- Ring gear that turns a rotary table at 5:1. Datum: its underside, z = 0.
- Pinion: 18 teeth, normal module 0.8, 20° pressure angle, 18.3° right-hand helix; axis 45.5 mm away, teeth from z -0.8 to 8.2.
- Race ring above: seat at z 8.5, with a 55.01 mm spigot reaching down 1.5 mm.
- Twelve M3 screws from below and two 3 mm pins (170°, 350°) join it to the table, on a 63.5 mm circle at 20° steps from 10°; the places at 50°, 110°, 230° and 290° stay empty.
- Housing: pocket 79 mm; floor at z -0.5, rising to z 1.5 within 64 mm; hub 53 mm outside, up to z 6.
- Torque: 20 N m for 15,000 h at 200 rpm, 40 N m peak, in grease.
- The shop cannot grind teeth.
- Quantity: 1,200 a year.

Five times 18 gives 90 teeth, left-handed, 77.4 mm over the tips, so the gear clears the pocket by 0.8 mm all round.

The ring is thin, and a quench would warp teeth that we cannot grind afterwards. It is turned and hobbed from 31CrMoV9 at about 30 HRC, then nitrided 0.2 mm deep. Bore and seat are ground last, true to the teeth. I estimate 900 MPa on the flanks at 20 N m, against 970 allowed for hobbed teeth.

It is 8.5 mm wide. The 8.2 mm in mesh gives 8.2 × sin 18.3° / (π × 0.8) = 1.02 of face overlap. A recess 69.5 mm wide and 2 deep steps over the raised floor with 0.5 mm to spare. Counterbores 3.8 mm deeper sink the M3 heads and leave 2.7 mm under them. The pin holes are 2.98 mm, for a press fit.

The part in CadQuery (millimetres):

```python
"""Gear. Helical ring gear. Origin in its underside."""

from math import acos, atan, cos, degrees, pi, radians, sin, tan
import cadquery as cq

LEAD = 0.5  # lead-in of bores, spigots and seats
SINK = 0.3  # chamfer at the mouth of a tapped or reamed hole
ROOT_R = 0.5  # inside corners of hardened pieces
CLEAR = {3: 3.4, 4: 4.5}  # ISO 273
GEAR_PIN = 3
TIGHT = 0.02  # a dowel is pressed into one of its holes
GEAR_PIN_TIGHT = GEAR_PIN - TIGHT
OFFSET = 45.5  # output axis to input axis
MODULE, PRESSURE = 0.8, 20
PINION_TEETH, GEAR_TEETH = 18, 90
HELIX = degrees(acos(MODULE * (PINION_TEETH + GEAR_TEETH) / 2 / OFFSET))  # pinion right-handed, gear left-handed
BACKLASH = 0.02  # off the teeth of each wheel; sliding the pinion 0.05 toward the gear takes it all up
GEAR_W = 8.5
BOLT_ANGLES = range(10, 360, 20)  # the places for screws and dowels
BOLT_PCD = 63.5
RACE_SCREW_ANGLES = (50, 110, 230, 290)
GEAR_PIN_ANGLES = (170, 350)
GEAR_SCREW_ANGLES = [a for a in BOLT_ANGLES if a not in RACE_SCREW_ANGLES + GEAR_PIN_ANGLES]
GEAR_BORE = 55
GEAR_RECESS_D, GEAR_RECESS_H = 69.5, 2  # clears the step in the housing's floor
GEAR_HEAD_BORE, GEAR_HEAD_DEPTH = 5.8, 3.8


def circle_points(d, angles):
    return [(d / 2 * cos(radians(a)), d / 2 * sin(radians(a))) for a in angles]


GEAR_SCREWS = circle_points(BOLT_PCD, GEAR_SCREW_ANGLES)
GEAR_PINS = circle_points(BOLT_PCD, GEAR_PIN_ANGLES)


def helical_teeth(teeth, width, hand):
    """An involute wheel on z = 0, with a tooth on +x at that face."""
    # Each root is one arc, where the hob leaves two fillets
    pitch_r = teeth * MODULE / cos(radians(HELIX)) / 2
    across = atan(tan(radians(PRESSURE)) / cos(radians(HELIX)))
    base_r, root_r, tip_r = pitch_r * cos(across), pitch_r - 1.25 * MODULE, pitch_r + MODULE
    root_fillet = 0.3 * MODULE

    def half_tooth(r):
        roll = acos(min(base_r / r, 1))
        return pi / 2 / teeth - BACKLASH / 2 / pitch_r + tan(across) - across - (tan(roll) - roll)

    def polar(r, a):
        return r * cos(a), r * sin(a)

    foot_r = root_r + root_fillet
    flank = [(r, half_tooth(r)) for r in (foot_r + (tip_r - foot_r) * k / 5 for k in range(6))]
    wheel = cq.Workplane("XY")
    for k in range(teeth):
        mid, step = 2 * pi * k / teeth, 2 * pi / teeth
        wheel = (
            wheel.spline([polar(r, mid - a) for r, a in flank])
            .threePointArc(polar(tip_r, mid), polar(tip_r, mid + flank[-1][1]))
            .spline([polar(r, mid + a) for r, a in reversed(flank)])
            .threePointArc(polar(root_r, mid + step / 2), polar(foot_r, mid + step - flank[0][1]))
        )
    twist = hand * degrees(width * tan(radians(HELIX)) / pitch_r)
    return wheel.close().twistExtrude(width, twist)


bore, recess, web = GEAR_BORE / 2, GEAR_RECESS_D / 2, GEAR_RECESS_H

inside = (
    cq.Workplane("XZ")
    .moveTo(0, 0)
    .lineTo(recess + SINK, 0)
    .lineTo(recess, SINK)
    .lineTo(recess, web - ROOT_R)
    .tangentArcPoint((recess - ROOT_R, web), relative=False)
    .lineTo(bore + SINK, web)
    .lineTo(bore, web + SINK)
    .lineTo(bore, GEAR_W - LEAD)
    .lineTo(bore + LEAD, GEAR_W)
    .lineTo(0, GEAR_W)
    .close()
    .revolve(360, (0, 0), (0, 1))
)

screw_holes = cq.Workplane("XY").pushPoints(GEAR_SCREWS).circle(CLEAR[3] / 2).extrude(GEAR_W)
screw_heads = cq.Workplane("XY").pushPoints(GEAR_SCREWS).circle(GEAR_HEAD_BORE / 2).extrude(web + GEAR_HEAD_DEPTH)

pin_r = GEAR_PIN_TIGHT / 2
pin_hole = (
    cq.Workplane("XZ")
    .polyline([(0, web), (pin_r + SINK, web), (pin_r, web + SINK), (pin_r, GEAR_W), (0, GEAR_W)])
    .close()
    .revolve(360, (0, 0), (0, 1))
)

gear = helical_teeth(GEAR_TEETH, GEAR_W, -1).cut(inside).cut(screw_holes).cut(screw_heads)
for x, y in GEAR_PINS:
    gear = gear.cut(pin_hole.translate((x, y, 0)))

result = gear
```
